A laboratory instrument has a keypad bezel with a bright display and status lamps behind it. This part covers them and should look like a dark band running round the bezel.

- The bezel is 150 mm wide at the panel it stands on (the datum). Its sides lean in by 1° each and its front edges are rounded at 2 mm.
- The band on the bezel is 99 mm high. The bezel's face stands 23.3 mm from the panel at the band's lower edge and 19.5 mm at its upper edge.
- The outside must lie flush with the bezel on the face and both sides. The bezel has a 3 mm wall and can be recessed by up to 2 mm.
- The display's opening behind it is 116 × 78 mm.
- Lamps and digits must be readable; the parts round them should not show.
- Fingers and cleaning solvent will touch it.
- 800 a year.

The window has to carry the bezel's surface across the front and round both sides, so it is a shallow channel and not a flat pane. It is moulded in dark-tinted polycarbonate, which lets the lit digits through and hides what is unlit. A flat sheet would need two tight bends that match the bezel's lean.

The wall is 1.5 mm throughout. A recess just as deep leaves no room for adhesive: a film of 0.2 mm would lift the face that far out of flush and spread the returns. The bezel's designer is therefore asked to deepen the recess from 1.5 to 1.7 mm on the face and both sides, so that the window lies flush on such a film. That is within the 2 mm allowed and leaves 1.3 mm of the bezel's own 3 mm wall as a seat. The two returns run back to the panel, so no edge shows on the face. Outer corners have the bezel's 2 mm radius and inner ones 0.5 mm.

The band is 98.6 mm high at the face, which leaves 0.2 mm at top and bottom. Its upper and lower edges converge slightly toward the panel, and the returns keep the 1° lean. The part therefore goes in from the front without scraping and leaves its mould freely. Strong solvents can craze polycarbonate, so the cleaning agent has to be named in the manual.

CAD program (CadQuery, mm):

```python
"""Display window."""

import cadquery as cq

BLEND = 2  # radius on the edges of moulded covers
BEZEL_W = 150
BEZEL_TOP, BEZEL_CORNER, BEZEL_LOW = 433, 62, 53
PROUD_TOP, PROUD_LOW = 18, 32
LENS_Z, LENS_T = (293, 392), 1.5


def proud(z):
    """How far the bezel's face stands from the panel."""
    return PROUD_TOP + (PROUD_LOW - PROUD_TOP) * (BEZEL_TOP - z) / (BEZEL_TOP - BEZEL_CORNER)


def bezel_body(inset):
    half = BEZEL_W / 2 - inset
    front = (
        cq.Workplane("YZ")
        .polyline([(inset - proud(0), 0), (inset - proud(450), 450), (-50, 450), (-50, 0)])
        .close()
        .extrude(80, both=True)
    )
    return (
        cq.Workplane("XZ")
        .moveTo(-half, BEZEL_CORNER + inset)
        .threePointArc((0, BEZEL_LOW + inset), (half, BEZEL_CORNER + inset))
        .lineTo(half, BEZEL_TOP - inset)
        .lineTo(-half, BEZEL_TOP - inset)
        .close()
        .extrude(36, taper=1)
        .cut(front)
        .edges()
        .filter(lambda edge: edge.Center().y < -1)
        .fillet(BLEND - inset)
    )


def lens_band(play=0):
    low, high = LENS_Z[0] + play, LENS_Z[1] - play
    return (
        cq.Workplane("YZ")
        .polyline([(0, low + 0.3), (0, high - 0.3), (-40, high + 0.3), (-40, low - 0.3)])
        .close()
        .extrude(90, both=True)
    )


lens = bezel_body(0).cut(bezel_body(LENS_T)).intersect(lens_band(0.2))

result = lens
```
